Backbone of a palm-sized classroom quadcopter, 3,000 a year. Datum: floor z = 0, midway between the motors, nose to -y; mm.

- Motors: four, 8.5 x 20, axes at x, y = ±45, tops at z = 35. Two 0.7 leads leave each underside for the board, hidden from above.
- It stands on its own feet; 30 N upward on one.
- Shell: seats at z = 25 on this half outline: (0,-30) (7,-30) (7,-46) (11.7,-46) (23.5,-22), R30 waist to x = 19.5, (23.5,23) (20.7,28) (18.3,40) (15.3,40), arc by (10.8,32) to (3,28). Its 3.6 spigots reach z = 23 at (±11,-28.6), (±18,14), with 1.6 screws from below, through a bay that seats at z = 20.
- Circuit board: four screws, 25 x 20 grid, seats at z = 24.
- Camera: 2.9 pins on axis y = -38.8, z = 23.2, dropped in from above; stop fingers 2.6 thick at x = ±9.9, to land at both ends of a 180° turn, 31 N each; O-rings, 1 cord, at x = ±11.9.
- Battery: 30 wide, slides along y below z = 20.
- Tail: USB plug, 12.35 x 6.5; two 1.6 power leads.
- Flow sensor: y = -28, top at z = 13.6, on 1.5 foam.
- Through the floor to the board's underside: the camera's ribbon, its end 12.5 wide, and the flow sensor's plug.
- Antenna: 15 x 4 film, stuck inside the front right arm; its 0.8 lead enters the body under the shell's edge.

One foot's 30 N bends the whole arm, so I take PA6-GF30, injection moulded in one piece with the legs. Each arm is two rails, 2.3 and 2.6 mm wide and 5 deep. At the front arms' roots, 29.5 mm from the leg's axis, the stress is 30 x 29.5 / 20 = 44 MPa if they share evenly.

Each can stands on a ledge at z = 15, in an 8.9 bore with three ribs at 8.42, which grip it by 0.08. The leads rise through a slit in the leg and lie in a groove under the wider rail. The groove runs out before the root.

The body is a tray with a 1.3 mm floor. Its walls are 3 mm at the waist, where they carry the rails on, and 1.8 elsewhere. Ribs tie the screw seats to the arms.

The camera's forks open upward at 3 degrees a side, so the tool needs no slide. A ledge at z = 21.9 stops the camera's fingers at both ends. Two rails below guide the battery, and two fingers carry the flow sensor.

The model, in build123d:

```python
"""Frame."""

from functools import cache
from math import acos, atan2, cos, degrees, hypot, radians, sin, tan
from build123d import *

DRAFT = 1  # degrees, on moulded walls
RIB_DRAFT = 0.6  # on rails, ribs, bosses and bores
SHUT_DRAFT = 3  # on the leads' slits, the tail's port and the camera's forks, where the mould's halves shut on each other
INSIDE_R = 0.4
FAR = 100  # beyond every piece
ON_BASE = (Align.CENTER, Align.CENTER, Align.MIN)
HANGING = (Align.CENTER, Align.CENTER, Align.MAX)
SIDES = (1, -1)
PILOT_D, CLEARANCE_D, BOSS_D = 1.25, 1.9, 3.6
BODY_SCREWS = [(side * x, y) for x, y in ((11, -28.6), (18, 14)) for side in SIDES]
MOTOR_L = 20
MOTOR_OFFSET, MOTOR_TOP = 45, 35
MOTOR_SEAT = MOTOR_TOP - MOTOR_L
NOTCH_X, NOTCH_Y, NOSE_Y = 7, -30, -46
PRONG_X = 11.7
BEAM_X, SHOULDER_Y, HIP_Y = 23.5, -22, 23
WAIST_X, WAIST_R = 19.5, 30
FLANK = (20.7, 28)
HORN_Y, HORN_OUT, HORN_IN = 40, 18.3, 15.3
TAIL_MID, TAIL_END = (10.8, 32), (3, 28)
NOTCH_R, PRONG_R, TIP_R, TAIL_R = 1.5, 2.2, 1, 6
WAIST_CENTRE = WAIST_X + WAIST_R
WAIST_Y = (WAIST_R**2 - (WAIST_CENTRE - BEAM_X) ** 2) ** 0.5
BELLY, DECK = 20, 25
LEG_D, FOOT_D = 12, 9.5
SOCKET_D, SOCKET_LEAD = 8.9, 0.15  # at its mouth; clear of the can
GRIP_D, GRIP_W, GRIP_TOP, GRIP_LEAD = 8.42, 0.6, 24.4, 1.5  # three ribs in the socket, 0.08 tight on the can
LEG_BORE_TOP, LEG_BORE_FOOT = 6.8, 7.2  # passes the motor's plug
LEG_OPEN_AT, LEG_OPEN_TOP, LEG_OPEN_R = 2.7, 13, 2  # the leg's open inner side
RAIL, LEAD_RAIL = 2.3, 2.6
RAIL_ANGLE = 31  # the rail toward nose or tail, from x
LEAD_RAIL_ANGLE = degrees(  # the rail that runs out of the waist
    atan2(WAIST_CENTRE - MOTOR_OFFSET, MOTOR_OFFSET)
    + acos((WAIST_R + LEG_D / 2) / hypot(WAIST_CENTRE - MOTOR_OFFSET, MOTOR_OFFSET)))
ARM_ROOT_X, ARM_ROOT_R = 16, 2
SLOT_END_R, SLOT_R = 7.3, 1.5
SLOT_ROOTS = {-1: ((BEAM_X, SHOULDER_Y), (PRONG_X, NOSE_Y)), 1: ((BEAM_X, HIP_Y + 1), (HORN_OUT + 0.8, HORN_Y))}
GROOVE_W, GROOVE_H, GROOVE_START = 0.9, 1.9, 4.6  # takes the motor's leads
GROOVE_END, GROOVE_RAMP = 29, 8  # it runs out ahead of the arm's root, which stays whole
SLIT_W, LEAD_BAY_W, LEAD_BAY_END = 1.6, 1.8, 11  # the slit at its top
NIBS, NIB_R, NIB_GAP = (14, 20), 0.5, 0.6
FRAME_WALL, WAIST_WALL, FRAME_FLOOR = 1.8, 3, 21.3
BRACE_T, BRACE_TOP, BRACE_ANGLE = 2, 23.3, 45  # ribs on the floor, from the screws' seats
SEAT_D, SEAT_TOP, SPIGOT_Z, SPIGOT_PLAY = 5.6, 24.3, 23, 0.3  # seats of the shell's bosses
POST_D, POST_TOP = 4, 24  # carry the main board
PLUG_HOLE, PLUG_HOLE_AT = (4, 5, 1.2), (18, 21.5)  # passes a motor's plug
SERVICE_WINDOW = (18, -24, -8)  # width, from y, to y; the ribbon's latch and the flow plug are worked here
RIBBON_WINDOW = (14, -28)  # width, from y; passes the ribbon's end, 12.5 wide
FINGER_AT, FINGER = (6, -29), (3, 1.8)  # carry the flow module, on foam pads
GUIDE_T, GUIDE_Z, GUIDE_Y, GUIDE_FLARE = 1.1, 16, (-7.5, 7.5, 11.2), 0.9  # rails beside the battery
RAMP_H, RAMP_L = 0.3, 4  # shields the edge of the battery's pad, and leaves the cell room to swell
POWER_SLOT, POWER_SLOT_Z = 1.4, 23.1  # pinch the pigtail in the tail's wall
COAX_SLOT, COAX_ACROSS = 1, 2  # passes the antenna's lead
PORT_W, PORT_Y, PORT_Z = 13.4, 24, 24  # at the deck; takes the body of a USB type C plug, 12.35 x 6.5
BOARD_GRID = (25, 20)
POWER_PITCH = 4.2
CATCH_LAND = 0.6
BATTERY = (30, 52, 9)
BATTERY_PLAY = 0.3
PAD, PAD_Y = (18, 12, 1.5), 3
FOAM_SQUEEZE = 0.5
FLOW = (15, 9, 0.8)
FLOW_Z = 12.8
FLOW_PAD = (3, 4, 1.5)
PIVOT_Y, PIVOT_Z = -38.8, 23.2
PIN_D = 2.9
PIN_END = 12.8
PIN_PLAY = 0.3
PIN_END_PLAY = 0.4
STOP_T = 2.6
RING_X = 11.9
RING_SEAT_D = 3.7
RING_SEAT_W = 1.4
LEDGE_Z, LEDGE_Y = PIVOT_Z - STOP_T / 2, -33


def drafted(outline, z0, z1, angle=DRAFT):
    """The outline at height z0, drawn to z1 and narrowing on the way."""
    way = (0, 0, 1 if z1 > z0 else -1)
    with BuildPart() as prism:
        for face in outline.faces():
            with BuildPart() as one:
                extrude(Pos(0, 0, z0) * face, amount=abs(z1 - z0), dir=way)
                draft(one.faces().sort_by(Axis.Z)[1:-1], Plane((0, 0, z0), z_dir=way), angle)
    return prism.part


def taper(d, z0, z1, angle=RIB_DRAFT):
    """A boss or bore of diameter d at height z0 that narrows toward z1."""
    with BuildPart() as cone:
        with Locations(Plane((0, 0, z0), z_dir=(0, 0, 1 if z1 > z0 else -1))):
            Cone(d / 2, d / 2 - abs(z1 - z0) * tan(radians(angle)), abs(z1 - z0), align=ON_BASE)
    return cone.part


def oblong(x0, x1, y0, y1, radius=0):
    with BuildSketch() as outline:
        with Locations(((x0 + x1) / 2, (y0 + y1) / 2)):
            Rectangle(abs(x1 - x0), abs(y1 - y0))
        if radius:
            fillet(outline.vertices(), radius)
    return outline.sketch


def symmetric(half):
    """The corners of a whole outline from those on its +x side."""
    return half + [(-x, y) for x, y in reversed(half) if x]


def corners_at(outline, *points):
    """The outline's corners nearest to these points and to their mirror images."""
    return [outline.vertices().sort_by_distance((side * x, y, 0))[0] for x, y in points for side in SIDES]


def inset(outline, by, radius=0):
    """The outline drawn in by so much, with its outer corners rounded."""
    with BuildSketch() as smaller:
        add(outline)
        offset(amount=-by - radius, kind=Kind.ARC)
        if radius:
            offset(amount=radius, kind=Kind.ARC)
    return smaller.sketch


def bevel(start, end, sunk=0):
    """The plane through two points of a side or front view; its normal looks up and out."""
    along = (Vector(end) - Vector(start)).normalized()
    normal = (Vector(0, 0, 1) - along * along.Z).normalized()
    return Plane(Vector(start) - normal * sunk, z_dir=normal)


@cache
def body_outline():
    with BuildSketch() as outline:
        with BuildLine():
            Polyline((0, NOTCH_Y), (NOTCH_X, NOTCH_Y), (NOTCH_X, NOSE_Y), (PRONG_X, NOSE_Y),
                     (BEAM_X, SHOULDER_Y), (BEAM_X, -WAIST_Y))
            ThreePointArc((BEAM_X, -WAIST_Y), (WAIST_X, 0), (BEAM_X, WAIST_Y))
            Polyline((BEAM_X, WAIST_Y), (BEAM_X, HIP_Y), FLANK, (HORN_OUT, HORN_Y), (HORN_IN, HORN_Y))
            ThreePointArc((HORN_IN, HORN_Y), TAIL_MID, TAIL_END)
            Line(TAIL_END, (0, TAIL_END[1]))
            mirror(about=Plane.YZ)
        make_face()
        fillet(corners_at(outline, (NOTCH_X, NOTCH_Y)), NOTCH_R)
        fillet(corners_at(outline, (NOTCH_X, NOSE_Y)), PRONG_R)
        fillet(corners_at(outline, TAIL_END), TAIL_R)
        fillet(corners_at(outline, (PRONG_X, NOSE_Y), (HORN_OUT, HORN_Y), (HORN_IN, HORN_Y)), TIP_R)
    return outline.sketch


def on_rail(angle, across, back):
    """A point of the rear left arm: across from the leg's axis, and back along a rail of that angle."""
    a = radians(angle)
    return (MOTOR_OFFSET - across * sin(a) - back * cos(a), MOTOR_OFFSET + across * cos(a) - back * sin(a))


ARM_LENGTH = (on_rail(RAIL_ANGLE, LEG_D / 2, 0)[0] - ARM_ROOT_X) / cos(radians(RAIL_ANGLE))
WAIST_END = (WAIST_CENTRE - WAIST_R * sin(radians(LEAD_RAIL_ANGLE)), WAIST_R * cos(radians(LEAD_RAIL_ANGLE)))
GROOVE_ACROSS = (LEAD_RAIL - LEG_D) / 2


def frame_outline():
    with BuildSketch() as outline:
        with BuildLine():
            root = on_rail(RAIL_ANGLE, LEG_D / 2, ARM_LENGTH)
            inner, outer = on_rail(LEAD_RAIL_ANGLE, -LEG_D / 2, 0), on_rail(RAIL_ANGLE, LEG_D / 2, 0)
            RadiusArc((BEAM_X, WAIST_Y), WAIST_END, WAIST_R)
            Line(WAIST_END, inner)
            ThreePointArc(inner, on_rail(45, 0, -LEG_D / 2), outer)
            Polyline(outer, root, (ARM_ROOT_X, HIP_Y), (BEAM_X, WAIST_Y))
        make_face()
        mirror(about=Plane.YZ)
        mirror(about=Plane.XZ)
        add(body_outline())
        crotch = on_rail(RAIL_ANGLE, LEG_D / 2, ARM_LENGTH - ARM_ROOT_R)
        fillet(corners_at(outline, crotch, (crotch[0], -crotch[1])), ARM_ROOT_R)
    return outline.sketch


def arm_slots(end):
    """The slots of the two front (-1) or rear (1) arms."""
    (x0, y0), (x1, y1) = SLOT_ROOTS[end]
    rails = [on_rail(LEAD_RAIL_ANGLE, LEAD_RAIL - LEG_D / 2, back) for back in (ARM_LENGTH + SLOT_END_R, 0)]
    rails += [on_rail(RAIL_ANGLE, LEG_D / 2 - RAIL, back) for back in (0, ARM_LENGTH + SLOT_END_R)]
    with BuildSketch() as slot:
        Polygon(*[(x, end * y) for x, y in rails], align=None)
        split(bisect_by=Plane((x0, y0, 0), z_dir=(end * (y1 - y0), end * (x0 - x1), 0)))
        with Locations((MOTOR_OFFSET, end * MOTOR_OFFSET)):
            Circle(SLOT_END_R, mode=Mode.SUBTRACT)
        fillet(slot.vertices(), SLOT_R)
        mirror(about=Plane.YZ)
    return slot.sketch


def lead_grooves():
    """Under each arm: a bay beside the leg, then a straight groove along the rail, with nibs that pinch the leads."""
    outer, far = GROOVE_ACROSS - GROOVE_W / 2, LEAD_BAY_END
    ramp = [(*on_rail(LEAD_RAIL_ANGLE, GROOVE_ACROSS, back), z)
            for back, z in ((GROOVE_END - GROOVE_RAMP, BELLY + GROOVE_H), (GROOVE_END, BELLY))]
    with BuildPart() as grooves:
        with BuildSketch(Plane.XY.offset(BELLY)):
            with Locations(on_rail(LEAD_RAIL_ANGLE, GROOVE_ACROSS, (far + GROOVE_END) / 2)):
                Rectangle(GROOVE_END - far + 2, GROOVE_W, rotation=LEAD_RAIL_ANGLE)
            Polygon(on_rail(45, LEAD_BAY_W / 2, GROOVE_START), on_rail(45, LEAD_BAY_W / 2, far), on_rail(LEAD_RAIL_ANGLE, outer, far),
                    on_rail(LEAD_RAIL_ANGLE, outer, GROOVE_START), align=None)
            with Locations((MOTOR_OFFSET, MOTOR_OFFSET)):
                Circle(LEG_D / 2, mode=Mode.SUBTRACT)
            with Locations(*[on_rail(LEAD_RAIL_ANGLE, GROOVE_ACROSS + side * (NIB_GAP / 2 + NIB_R), back)
                             for back in NIBS for side in SIDES]):
                Circle(NIB_R, mode=Mode.SUBTRACT)
        extrude(amount=GROOVE_H, dir=(0, 0, 1))
        split(bisect_by=bevel(*ramp), keep=Keep.BOTTOM)
        mirror(about=Plane.YZ)
        mirror(about=Plane.XZ)
    return grooves.part


def lead_slits():
    """In each leg's inner side, where the leads rise along the can. They widen downward, and reach through the socket's ledge."""
    slit = drafted(oblong(LEG_BORE_TOP / 2, LEG_D / 2 + 1, -SLIT_W / 2, SLIT_W / 2), BELLY + GROOVE_H, LEG_OPEN_TOP - 1, -SHUT_DRAFT)
    with BuildPart() as slits:
        with PolarLocations(hypot(MOTOR_OFFSET, MOTOR_OFFSET), 4, 45):
            add(slit, rotation=(0, 0, 180))
    return slits.part


def leg():
    """A leg below its arm, with its open side toward +x."""
    top_d = LEG_D - 2 * (DECK - BELLY) * tan(radians(RIB_DRAFT))
    lean = LEG_OPEN_TOP * tan(radians(DRAFT))
    with BuildPart() as tube:
        Cone(FOOT_D / 2, top_d / 2, BELLY, align=ON_BASE)
        Cone(LEG_BORE_FOOT / 2, LEG_BORE_TOP / 2, MOTOR_SEAT, align=ON_BASE, mode=Mode.SUBTRACT)
        with BuildSketch(Plane.XZ) as opening:
            Polygon((LEG_OPEN_AT, 0), (LEG_D, 0), (LEG_D, MOTOR_SEAT + LEG_OPEN_R), (LEG_D / 2 - 1, LEG_OPEN_TOP),
                    (LEG_OPEN_AT + lean, LEG_OPEN_TOP), align=None)
            fillet(opening.vertices().sort_by_distance((LEG_D / 2 - 1, LEG_OPEN_TOP, 0))[0], LEG_OPEN_R)
        extrude(amount=LEG_D, both=True, mode=Mode.SUBTRACT)
    return tube.part


def motor_bore():
    """The can's rim stands on the floor; it is pressed between three straight ribs, and the leads' slit lies toward +x."""
    r, foot = SOCKET_D / 2, MOTOR_SEAT - 1
    with BuildPart() as rib:
        with BuildSketch(Plane.XZ):
            Polygon((GRIP_D / 2, foot), (r + 0.1, foot), (r + 0.1, GRIP_TOP), (GRIP_D / 2, GRIP_TOP - GRIP_LEAD), align=None)
        extrude(amount=GRIP_W / 2, both=True)
    with BuildPart() as bore:
        add(taper(SOCKET_D, DECK, MOTOR_SEAT))
        with Locations((0, 0, DECK)):
            Cone(r - SOCKET_LEAD, r + SOCKET_LEAD, 2 * SOCKET_LEAD, align=HANGING)
        with PolarLocations(0, 3, 60):
            add(rib.part, mode=Mode.SUBTRACT)
    return bore.part


def braces():
    """Ribs that tie each front screw's seat to its arm and to the nose's wall, and the rear seats to their arms and each other."""
    (x, front), (rear_x, rear) = BODY_SCREWS[::2]
    with BuildSketch() as nose:
        with Locations((x, front)):
            Rectangle(BEAM_X, BRACE_T, rotation=-BRACE_ANGLE, align=(Align.MIN, Align.CENTER))
        add(oblong(NOTCH_X, x, front - BRACE_T, front + BRACE_T / 2))
        mirror(about=Plane.YZ)
    with BuildSketch() as tail:
        with Locations((0, rear)):
            Rectangle(2 * rear_x, BRACE_T)
            with GridLocations(2 * rear_x + SEAT_D, 0, 2, 1):
                Rectangle(SEAT_D + BRACE_T, SEAT_D + BRACE_T / 2)
    with BuildPart() as ribs:
        add(drafted(nose.sketch, FRAME_FLOOR, SEAT_TOP))
        add(drafted(tail.sketch, FRAME_FLOOR, BRACE_TOP))
    return ribs.part


def pin_forks():
    """The camera's pins lie in these. Their flanks open upward, and they run out into the nose's notch."""
    r, lean, mouth = (PIN_D + PIN_PLAY) / 2, radians(SHUT_DRAFT), NOTCH_X - 0.5
    flank = [(r * cos(lean), -r * sin(lean)), (r / cos(lean) + (DECK - PIVOT_Z) * tan(lean), DECK - PIVOT_Z)]
    with BuildPart() as forks:
        with BuildSketch(Plane.YZ):
            with Locations((PIVOT_Y, PIVOT_Z)):
                Circle(r)
                Polygon(*symmetric(flank), align=None)
        extrude(amount=PIN_END + PIN_END_PLAY)
        split(bisect_by=Plane((mouth, 0, DECK), z_dir=(cos(lean), 0, sin(lean))))
        mirror(about=Plane.YZ)
    return forks.part


@cache
def frame_pockets():
    """All that is sunk into the frame from above."""
    with BuildSketch() as plan:
        add(inset(body_outline(), FRAME_WALL, 0.8))
        with GridLocations(2 * WAIST_CENTRE, 0, 2, 1):  # the waist carries the arms' rails on
            Circle(WAIST_R + WAIST_WALL, mode=Mode.SUBTRACT)
    with BuildPart() as pockets:
        add(drafted(plan.sketch, DECK, FRAME_FLOOR))
        fillet(pockets.edges().group_by(Axis.Z)[0], INSIDE_R)
        extrude(Pos(0, 0, LEDGE_Z) * oblong(-FAR, FAR, -FAR, LEDGE_Y), amount=-DECK, mode=Mode.SUBTRACT)
        add(braces(), mode=Mode.SUBTRACT)
        with Locations(*BODY_SCREWS):
            add(taper(SEAT_D, FRAME_FLOOR, SEAT_TOP), mode=Mode.SUBTRACT)
            add(taper(BOSS_D + SPIGOT_PLAY, DECK, SPIGOT_Z))
        add(drafted(oblong(-PORT_W / 2, PORT_W / 2, PORT_Y, TAIL_MID[1]), DECK, PORT_Z, SHUT_DRAFT))
        with BuildSketch(Plane.XZ.offset(-PORT_Y)):
            with Locations(*[(side * POWER_PITCH / 2, POWER_SLOT_Z) for side in SIDES]):
                Circle(POWER_SLOT / 2)
                Rectangle(POWER_SLOT, PORT_Z - POWER_SLOT_Z, align=(Align.CENTER, Align.MIN))
        extrude(amount=PORT_Y - TAIL_MID[1])
        with Locations(Rot(0, 0, 180) * Pos(*on_rail(RAIL_ANGLE, COAX_ACROSS, ARM_LENGTH), DECK)):
            Box(4 * FRAME_WALL, COAX_SLOT, COAX_SLOT, rotation=(0, 0, RAIL_ANGLE), align=HANGING)
        add(pin_forks())
        for side in SIDES:  # seats for the camera's friction rings
            with BuildSketch(Plane.YZ.offset(side * RING_X)):
                with Locations((PIVOT_Y, PIVOT_Z)):
                    Circle(RING_SEAT_D / 2)
                    Rectangle(RING_SEAT_D, RING_SEAT_D, align=(Align.CENTER, Align.MIN))
            extrude(amount=RING_SEAT_W / 2, both=True)
        with PolarLocations(hypot(MOTOR_OFFSET, MOTOR_OFFSET), 4, 45):
            add(motor_bore(), rotation=(0, 0, 180))
    return pockets.part


def battery_guides():
    """Two rails under the belly, which open toward the screw tubes at the bay's mouth."""
    x, (front, knee, mouth) = BATTERY[0] / 2 + BATTERY_PLAY, GUIDE_Y
    with BuildSketch() as rails:
        Polygon((x, front), (x + GUIDE_T, front), (x + GUIDE_T, knee), (x + GUIDE_T + GUIDE_FLARE, mouth),
                (x + GUIDE_FLARE, mouth), (x, knee), align=None)
        mirror(about=Plane.YZ)
    return drafted(rails.sketch, BELLY, GUIDE_Z, RIB_DRAFT)


with BuildPart() as frame:
    add(drafted(frame_outline(), DECK, BELLY, RIB_DRAFT))
    for end in SIDES:
        add(drafted(arm_slots(end), DECK, BELLY, -RIB_DRAFT), mode=Mode.SUBTRACT)
    with PolarLocations(hypot(MOTOR_OFFSET, MOTOR_OFFSET), 4, 45):
        add(leg(), rotation=(0, 0, 180))
    add(frame_pockets(), mode=Mode.SUBTRACT)
    with Locations(*BODY_SCREWS):
        Hole(CLEARANCE_D / 2)
    with GridLocations(*BOARD_GRID, 2, 2):
        add(taper(POST_D, FRAME_FLOOR, POST_TOP))
        Hole(PILOT_D / 2)
    with BuildSketch(Plane.XY.offset(BELLY)):
        with GridLocations(2 * PLUG_HOLE_AT[0], 2 * PLUG_HOLE_AT[1], 2, 2):
            RectangleRounded(*PLUG_HOLE)
        add(oblong(-SERVICE_WINDOW[0] / 2, SERVICE_WINDOW[0] / 2, *SERVICE_WINDOW[1:], 2))
        add(oblong(-RIBBON_WINDOW[0] / 2, RIBBON_WINDOW[0] / 2, RIBBON_WINDOW[1], SERVICE_WINDOW[2], 1))
    extrude(amount=FRAME_FLOOR - BELLY, mode=Mode.SUBTRACT)
    add(lead_slits(), mode=Mode.SUBTRACT)
    add(lead_grooves(), mode=Mode.SUBTRACT)
    with Locations(*[(side * FINGER_AT[0], FINGER_AT[1]) for side in SIDES]):
        add(drafted(oblong(*[side * size / 2 for size in FINGER for side in SIDES], 0.5), BELLY,
                    FLOW_Z + FLOW[2] + FLOW_PAD[2] - FOAM_SQUEEZE, RIB_DRAFT))
    add(battery_guides())
    with BuildSketch(Plane.YZ):
        crest = PAD_Y + PAD[1] / 2 + BATTERY_PLAY
        Polygon((crest, BELLY), (crest, BELLY - RAMP_H), (crest + CATCH_LAND, BELLY - RAMP_H), (crest + RAMP_L, BELLY), align=None)
    extrude(amount=PAD[0] / 2, both=True)

result = frame.part
```
